- First gear of a clockwork toy: it takes the spring's torque from two pawls and drives both leg shafts.
- Datum: underside of the lid, depths counted downward on the stem axis.
- It turns freely on the stem's steel collar, 3.2 mm across, depth 0.1 to 1.0.
- Two nylon pawls, depth 1.0 to 2.1, stand opposite each other with tips at radius 4.55 when free. They can bend inward to 4.2. Seen from the lid, they must drive the gear counterclockwise and slip clockwise.
- It meshes with a 10-tooth pinion at 8.0 mm (depth 0.1 to 2.5) and a 23-tooth idler at 10.6 mm (depth 0.1 to 1.9), both of module 0.4.
- Another gear's rim passes below it at depth 2.5, and the escapement's rocking anchor at depth 2.35.
- Torque is at most 12.8 N mm.
- It is lowered over the pawls by hand, with the lid still off.
- 200,000 a year, greased once.

The centre distance of 8.0 mm to a 10-tooth pinion fixes 30 teeth at module 0.4. Even if one mesh took all the torque, the tooth force would be 12.8/6 = 2.1 N. On a 2 mm face that is only some 7 MPa, so moulded acetal will do.

The ratchet goes inside the gear, which saves a separate wheel and its height. It has 12 teeth between radii 4.2 and 4.6, cut 1.2 mm deep into the underside. That leaves a 0.8 mm web above and a wall of almost 0.9 mm outside, below the gear teeth. With 12 teeth the knob springs back by 30° at most before the pawls catch.

At the ring's mouth a cone narrows from radius 4.7 to 4.15, so the pawls close by themselves as the gear goes on.

The bore is 3.3 mm. The upper face runs 0.1 mm under the lid, so the gate sits in a pocket 0.4 mm deep.

The part in CadQuery (millimetres):

```python
"""Main gear. Free on the stem's collar; the arbor's pawls run in the ratchet ring of its underside, whose entry cone closes them as it goes on. z points up along the stem's axis; the lid's underside lies at z = 33.7."""

import math
import cadquery as cq

JOURNAL_PLAY = 0.1  # on the diameter of a running fit in the motor, whose pieces are precision mouldings
GATE_FLOOR_D = 1.2
GATE_DEPTH = 0.4
STEM_COLLAR_D = 3.2
RATCHET_TEETH, RATCHET_R, RATCHET_DEPTH, RATCHET_CONE = 12, (4.2, 4.6), 1.2, 0.45
MODULE = 0.4
BACKLASH = 0.06
MAIN_TEETH = 30
WHEEL_Z = (31.6, 33.6)
MAIN_GATE = (4.4, 36)


def polar(radius, angle):
    return radius * math.cos(math.radians(angle)), radius * math.sin(math.radians(angle))


def gate_pocket(at, top, d=GATE_FLOOR_D):
    return cq.Solid.makeCone(d / 2, d / 2 + GATE_DEPTH / 4, GATE_DEPTH, cq.Vector(*at, top - GATE_DEPTH))


def teeth_of(plane, teeth, module):
    """Involute teeth of 20 degrees, one of them on +x."""
    pitch = module * teeth / 2
    base, root, tip = pitch * math.cos(math.radians(20)), pitch - 1.35 * module, pitch + 0.9 * module
    involute = lambda r: math.tan(a := math.acos(min(base / r, 1))) - a
    thickness = module * math.pi / 2 - BACKLASH
    half = lambda r: math.degrees(thickness / (2 * pitch) + involute(pitch) - involute(r))
    middle = (base + tip) / 2
    step = 360 / teeth
    wheel = plane.moveTo(*polar(root, -half(base)))
    for k in range(teeth):
        turn = k * step
        wheel = (
            wheel.lineTo(*polar(base, turn - half(base)))
            .threePointArc(polar(middle, turn - half(middle)), polar(tip, turn - half(tip)))
            .lineTo(*polar(tip, turn + half(tip)))
            .threePointArc(polar(middle, turn + half(middle)), polar(base, turn + half(base)))
            .lineTo(*polar(root, turn + half(base)))
            .threePointArc(polar(root, turn + step / 2), polar(root, turn + step - half(base)))
        )
    return wheel.close()


step = 360 / RATCHET_TEETH
underside = cq.Workplane("XY", origin=(0, 0, WHEEL_Z[0]))

gear = teeth_of(underside, MAIN_TEETH, MODULE).extrude(WHEEL_Z[1] - WHEEL_Z[0])

ratchet = underside.polyline(
    [
        polar(RATCHET_R[deep], step * (k + share))
        for k in range(RATCHET_TEETH)
        for deep, share in ((1, -0.25), (1, 0), (0, 0), (0, 0.1))
    ]
).close().extrude(RATCHET_DEPTH)
entry = cq.Solid.makeCone(RATCHET_R[1] + 0.1, RATCHET_R[0] - 0.05, RATCHET_CONE, cq.Vector(0, 0, WHEEL_Z[0]))
bore = underside.circle((STEM_COLLAR_D + JOURNAL_PLAY) / 2).extrude(WHEEL_Z[1] - WHEEL_Z[0])

result = (
    gear.cut(ratchet)
    .cut(cq.Workplane(obj=entry))
    .cut(bore)
    .cut(cq.Workplane(obj=gate_pocket(polar(*MAIN_GATE), WHEEL_Z[1])))
)
```
